The harness of an industrial robot climbs through the middle of its first axis, through a chamber full of grease. A part is needed to keep the two apart. Heights are measured down from the top of the turret's deck, on the axis.

- Deck top: four M5 threads on a 74 mm circle; room up to 96 mm diameter.
- 0 to 37 mm: a fixed bore of 62 mm, in the deck and, below a joint at 16 mm, in the reducer. Grease must not climb past that joint.
- 37 to 115 mm: a sleeve and a gear turn round the part at up to 1,260 rpm. Their smallest bore is 58 mm.
- 127 to 135 mm: a lip seal 55 × 72 × 8 sits in the base. The part turns in it by ±170° at 205°/s.
- A 20 mm cable bundle passes through, twisting, and must not chafe.
- 1,000 a year.

Everything here is round, so the part is turned from thick C45 tube. Steel also lets the seal's track be hardened.

A flange 88 mm across and 5 mm thick takes the four screws. Below it a 61.94 mm pilot centres the tube in the 62 mm bore. Its O-ring groove starts at 19 mm, which is 3 mm past the joint, so the ring seals in the reducer and grease cannot reach the joint from inside. But the ring stands 0.4 mm proud of the bore all round, and the deck's upper edge, over which it goes in, is drawn sharp and would cut it. The turret's designer is therefore asked for a 20° lead-in on that edge, 1.5 mm deep and 63.1 mm across at the top, where the ring measures 62.8 mm. The tube must not be fitted without it.

Past the pilot the tube slims to 56 mm and clears the turning gear by 1 mm all round. From 116 to 136 mm it is ground to 55 mm on a hardened track, longer than the seal on both sides. From there the end tapers over 5 mm to 51 mm, the usual lead-in for a 55 mm shaft, to spare the lip when the tube is lowered in. A short taper to 53.5 mm would not do: the free lip can be narrower than that, and the blunt end could fold or cut it.

The bore is 48 mm, which leaves the bundle loose and the track a 3.5 mm wall. The upper mouth is flared to 56 mm, where the cables bend away. The lower one has a 0.5 mm rounding, which leaves the tapered end a 1 mm wall; a flare to 50 mm would leave half of that.

The model, in build123d:

```python
"""Cable tube."""

import math
from collections import namedtuple
from build123d import *

PITCH = {3: 0.5, 4: 0.7, 5: 0.8, 6: 1, 8: 1.25, 10: 1.5, 12: 1.75, 16: 1.5, 20: 1.5, 36: 1.5}
TAP_DRILL = {3: 2.5, 4: 3.3, 5: 4.2, 6: 5, 8: 6.8, 10: 8.5, 12: 10.2, 16: 14.5, 20: 18.5}
CLEAR = {3: 3.4, 4: 4.5, 5: 5.5, 6: 6.6, 8: 9, 10: 11, 12: 13.5, 16: 18}
DRILL_POINT = math.tan(math.radians(20)) / 2  # length of a 140 degree point, in diameters
Holes = namedtuple("Holes", "seat points d depth kind")  # kind: "drill", "ream", "tap" (blind), "tap through", "spot" (ends in the drill's point) or "flat"


def up(height):
    return Pos(0, 0, height)


def polar(radius, angle, x=0, y=0):
    return x + radius * math.cos(math.radians(angle)), y + radius * math.sin(math.radians(angle))


def circle_of(count, diameter, start=0):
    return [polar(diameter / 2, start + 360 * k / count) for k in range(count)]


def spots(holes, height=0):
    return [holes.seat * Pos(x, y, height) for x, y in holes.points]


Gland = namedtuple("Gland", "inner outer width cord")


def in_bore(d, cord):
    """A groove or step on a pilot, inside the bore that it goes into."""
    return Gland(round(d - 1.6 * cord, 1), d, round(1.4 * cord, 1), cord)


def groove(gland, seat):
    pad(disc(gland.outer) - disc(gland.inner), seat, -gland.width, 0, Mode.SUBTRACT)


def polygon(*points):
    return Face(Wire.make_polygon([(x, y, 0) for x, y in points]))


def disc(diameter, x=0, y=0):
    return Face(Wire.make_circle(diameter / 2, Plane((x, y, 0))))


def lay(sketch, axis, at):
    """A sketch laid square to an axis: (y, z) across X, (x, z) across Y, (x, y) across Z, or over a seat."""
    if isinstance(axis, Location):
        return axis * up(at) * sketch
    return {"X": Plane.YZ.offset(at), "Y": Plane.XZ.offset(-at), "Z": Plane.XY.offset(at)}[axis] * sketch


def pad(sketch, axis, start, end, mode=Mode.ADD):
    """Extrudes a sketch from start to end along an axis."""
    way = Plane(axis).z_dir if isinstance(axis, Location) else Vector(*(float(axis == a) for a in "XYZ"))
    return extrude(lay(sketch, axis, min(start, end)), abs(end - start), dir=way, mode=mode)


def spin(profile, seat=Location(), mode=Mode.ADD):
    """Revolves a closed profile of (diameter, z) about a seat's axis."""
    return revolve(seat * (Plane.XZ * polygon(*((d / 2, z) for d, z in profile))), Axis(seat.position, Plane(seat).z_dir), mode=mode)


def rod(*profile):
    """Closes an outer profile along the axis."""
    return [(0, profile[0][1]), *profile, (0, profile[-1][1])]


def reaming_drill(d):
    return round(d - (0.2 if d < 13 else 0.5), 1)


def drill(*patterns):
    for holes in patterns:
        d, depth = holes.d, holes.depth
        profile = rod((d, 0), (d, -depth))
        if holes.kind == "tap":
            core, floor = TAP_DRILL[d], depth + 2 * PITCH[d]
            profile[-1:] = [(core, -depth), (core, -floor), (0, -floor - core * DRILL_POINT)]
        if holes.kind == "spot":
            profile[-1] = (0, -depth - 0.3 * d)
        if holes.kind == "ream":
            core = reaming_drill(d)
            profile[-1:] = [(core, -depth), (core, -depth - 1), (0, -depth - 1 - core * DRILL_POINT)]
        tool = spin(profile, mode=Mode.PRIVATE)
        add([spot * tool for spot in spots(holes)], mode=Mode.SUBTRACT)


BASE_HEIGHT = 333
Reducer = namedtuple("Reducer", "name outside body output length flange_front flange_back case_circle case_count case_screw out_circle out_count out_screw recess hollow")
J1_REDUCER = Reducer("J1", 250, 200, 160, 73, 31, 53, 228, 12, 10, 122, 12, 12, 62, 62)


def turned(profile, *patterns, grooves=()):
    """grooves: each an O-ring's gland, and the z of its upper wall."""
    with BuildPart() as piece:
        spin(profile)
        for gland, z in grooves:
            groove(gland, up(z))
        drill(*patterns)
    return piece.part


J1_SEAT = up(BASE_HEIGHT + J1_REDUCER.flange_back)
TUBE_SEAL = (55, 72, 8)
TURRET_DECK = 16
DECK_SEAT = J1_SEAT * up(TURRET_DECK)
TUBE_BOLTS = Holes(DECK_SEAT, circle_of(4, 74, 45), 5, 9, "tap")
TUBE_PILOT = J1_REDUCER.hollow - 0.06
TUBE_PROFILE = [(56, 5), (88, 5), (88, 0), (TUBE_PILOT, 0), (TUBE_PILOT, -24), (56, -28), (56, -116), (TUBE_SEAL[0], -116), (TUBE_SEAL[0], -136), (51, -141), (48, -141), (48, 1)]  # the end's taper leads it into the seal's lip
TUBE_GROOVE = in_bore(J1_REDUCER.hollow, 2), -19  # inside the reducer's carrier
TUBE_HOLES = Holes(up(5), TUBE_BOLTS.points, CLEAR[5], 5, "drill")

tube = turned(TUBE_PROFILE, TUBE_HOLES, grooves=[TUBE_GROOVE])
result = tube.fillet(0.5, tube.edges().group_by(Axis.Z)[0].sort_by(SortBy.LENGTH)[:1])  # the bore's lower edge, for the cables
```
